In a ball thrower a curved hood swings 20 degrees about the flywheel's shaft, carried by an arm at each side; this is the left one, one a year. The arm lies in a 4 mm gap between the hood's side and a fixed plate. At the shaft it holds a 14 mm flanged bearing with the flange toward the hood. That bearing's inner ring ends 3.5 mm from the flange's seat, against another ring that stands 0.5 mm out of the fixed plate. The hood has M3 inserts 154 mm from the shaft, at 11 and 30 degrees above the rearward horizontal with the hood in its zero setting, from which it drops 5 degrees and rises 15. A squeezed ball pushes the hood outward with 100 N, half of it on this arm. Motors stand from radius 186 mm on, a lock nut on the fixed plate's inner face from 183 mm on, and a fixed crosspiece tops out 7.5 mm below the shaft, 158 to 179 mm behind it.

The gap decides the thickness: a 3 mm plate leaves 1 mm to the fixed plate. The two bearings' inner rings meet across that gap and keep it open. No screw head fits there, so both M3 holes are countersunk on the outer face.

The arm is laser-cut from 6061-T6. The bearing seat is then finished to 13.99 mm for a light press fit, because any play there would show in the launch angle.

Its shape is a fan, from a 12 mm radius round the shaft to an arc of 178 mm radius behind the hood, 5 mm short of the lock nut and 8 mm short of the motors. The lower edge ends at 6 degrees, so with the hood at its lowest it still passes above the crosspiece.

The ball's 50 N pulls straight along the arm. Four triangular windows leave webs 5 mm wide. One web alone would see 50 / 15 = 3.3 MPa, so the windows only take off weight that the servo would have to move.

CAD program (OpenSCAD, mm):

```openscad
// Left hood arm.

$fn = 96;

M3_CLEAR = 3.4;
M3_SINK = 6.8;
BEARING_SEAT = 13.99;
SEAT_CHAMFER = 0.3;
PLATE = 3;
HOOD_ARM_R = 178;
HOOD_HEEL = 6;
HOOD_SCREWS = [for (a = [11, 30]) polar(154, a)];
WEB = 5;
POCKET_R = 2;
CORNER_R = 3;
HOOD_NODES = [[25, 0], [70, 4], [62, 37], [132, 15], [102, 62], [118, 46]];
HOOD_CELLS = [[0, 1, 2], [1, 2, 5], [1, 3, 5], [2, 4, 5]];
eps = 0.01;

function polar(radius, angle) = radius * [cos(angle), sin(angle)];

function arc(radius, start, end, steps) =
    [for (i = [0:steps]) polar(radius, start + (end - start) * i / steps)];

// The windows of a truss.
module pockets(nodes, cells, web = WEB, radius = POCKET_R) {
    for (cell = cells)
        offset(r = radius)
            offset(delta = -web / 2 - radius)
                polygon([for (n = cell) nodes[n]]);
}

module outline() {
    // outer corners, then the inner one
    offset(r = CORNER_R) offset(delta = -CORNER_R)
        offset(r = -CORNER_R) offset(delta = CORNER_R)
            polygon(concat(
                [[139, 103], [104, 81], [97, 65]],
                arc(12, 120, 280, 80),
                arc(HOOD_ARM_R, HOOD_HEEL, 33, 54)
            ));
}

module bearing_seat() {
    r = BEARING_SEAT / 2;
    translate([0, 0, -eps])
        cylinder(h = PLATE + 2 * eps, r = r);
    // lead-ins
    translate([0, 0, -eps])
        cylinder(h = SEAT_CHAMFER + eps, r1 = r + SEAT_CHAMFER + eps, r2 = r);
    translate([0, 0, PLATE - SEAT_CHAMFER])
        cylinder(h = SEAT_CHAMFER + eps, r1 = r, r2 = r + SEAT_CHAMFER + eps);
}

module countersinks(points, z, clear, sink) {
    depth = (sink - clear) / 2;  // 90 degree head
    for (p = points)
        translate([p[0], p[1], 0]) {
            translate([0, 0, -eps])
                cylinder(h = z + 2 * eps, d = clear);
            translate([0, 0, z - depth])
                cylinder(h = depth + eps, r1 = clear / 2, r2 = sink / 2 + eps);
        }
}

module right_hood_arm() {
    difference() {
        linear_extrude(height = PLATE)
            difference() {
                outline();
                pockets(HOOD_NODES, HOOD_CELLS);
            }
        bearing_seat();
        countersinks(HOOD_SCREWS, PLATE, M3_CLEAR, M3_SINK);
    }
}

mirror([0, 0, 1]) right_hood_arm();
```
